One lever plate on a circuit breaker's main shaft has three jobs: it shares the blow that ends the opening stroke with a second plate, works the auxiliary switch, and bars the truck from moving while the breaker is closed. Distances run from the shaft's axis; angles from straight back, turning upward, with the breaker open. Closing adds 42°.

It sits on a Ø42 hub. At 159° it carries a Ø12 pin at 55 mm, which meets a dashpot with 4.6 kN between the two plates, and an M6 screw at 36 mm for the switch link. The truck's pan has its underside 127 mm below the axis and a slot 12 mm wide, from 110 mm in front of the axis to 26 mm behind it. When closed, something must stand at least 25 mm below the pan; when open, nothing may. 600 a year, indoors.

One plate with two arms does all three jobs, so the lock cannot get out of step with the shaft. It is 6 mm S355, which leaves 3 mm a side in the pan's slot.

The short arm tapers from a 27 mm radius round the hub to 13 mm round the pin. It takes half the blow, 2.3 kN; beside the hub that is 2300 × 34 / 2007 = 39 MPa.

The long arm is 150 mm to the centre of its 8 mm tip radius, at 232°. Open, the tip ends 126 mm below the axis, just inside the pan. Closed, it hangs almost straight down at 274° and stands 30 mm below the pan. An 8 mm radius eases the corner between the arms.

The outline is laser cut, with a Ø42.2 hole for the hub. The pin's hole is reamed in line with the second plate after welding, the M6 is tapped, and zinc comes last.

The part in FreeCAD (millimetres):

```python
"""Interlock plate. Its long arm drops under the truck and bars racking while the breaker is closed."""

import math
import FreeCAD as App
import Part
from FreeCAD import Vector


def polar(r, degrees, about=Vector(0, 0, 0)):
    return about + Vector(r * math.cos(math.radians(degrees)), r * math.sin(math.radians(degrees)), 0)


JACK_SWING = 42
LEVER_R = 55
LEVER_T = 6
HUB_D = 42
PIN_D = 12
DRIVE_ANGLE = 180 - JACK_SWING / 2
INTERLOCK_ANGLE = 232
INTERLOCK_R = 150
LEVER_END_R = 13
AUX_R = 36

BOSS_R = HUB_D / 2 + 6
INTERLOCK_END_R = 8
BLEND_R = 8


def line(p, q):
    return Part.LineSegment(p, q).toShape()


def arc(p, q, r):
    return Part.Arc(p, q, r).toShape()


def hole(at, d):
    return Part.makeCylinder(d / 2, LEVER_T + 2, at - Vector(0, 0, 1))


end = polar(LEVER_R, DRIVE_ANGLE)
interlock_end = polar(INTERLOCK_R, INTERLOCK_ANGLE)

# Directions from the hub square to the straight sides of each arm
spread = math.degrees(math.acos((BOSS_R - LEVER_END_R) / LEVER_R))
drive_out, drive_in = DRIVE_ANGLE - spread, DRIVE_ANGLE + spread
spread = math.degrees(math.acos((BOSS_R - INTERLOCK_END_R) / INTERLOCK_R))
interlock_in, interlock_out = INTERLOCK_ANGLE - spread, INTERLOCK_ANGLE + spread

# Round in the inside corner between the arms
middle = (drive_in + interlock_in) / 2
half = math.radians((drive_in - interlock_in) / 2)
blend = polar((BOSS_R + BLEND_R) / math.cos(half), middle)

# Outline, counterclockwise from the hub
a = polar(BOSS_R, interlock_out)
b = polar(BOSS_R, drive_out)
c = polar(LEVER_END_R, drive_out, end)
d = polar(LEVER_END_R, drive_in, end)
e = polar(-BLEND_R, drive_in, blend)
f = polar(-BLEND_R, interlock_in, blend)
g = polar(INTERLOCK_END_R, interlock_in, interlock_end)
h = polar(INTERLOCK_END_R, interlock_out, interlock_end)

outline = Part.Wire([
    arc(a, polar(BOSS_R, 0), b),
    line(b, c),
    arc(c, polar(LEVER_END_R, DRIVE_ANGLE, end), d),
    line(d, e),
    arc(e, polar(-BLEND_R, middle, blend), f),
    line(f, g),
    arc(g, polar(INTERLOCK_END_R, INTERLOCK_ANGLE, interlock_end), h),
    line(h, a),
])
plate = Part.Face(outline).extrude(Vector(0, 0, LEVER_T))

result = plate.cut([
    hole(Vector(0, 0, 0), HUB_D + 0.2),
    hole(end, PIN_D),
    hole(polar(AUX_R, DRIVE_ANGLE), 6),
])
Part.show(result)
```
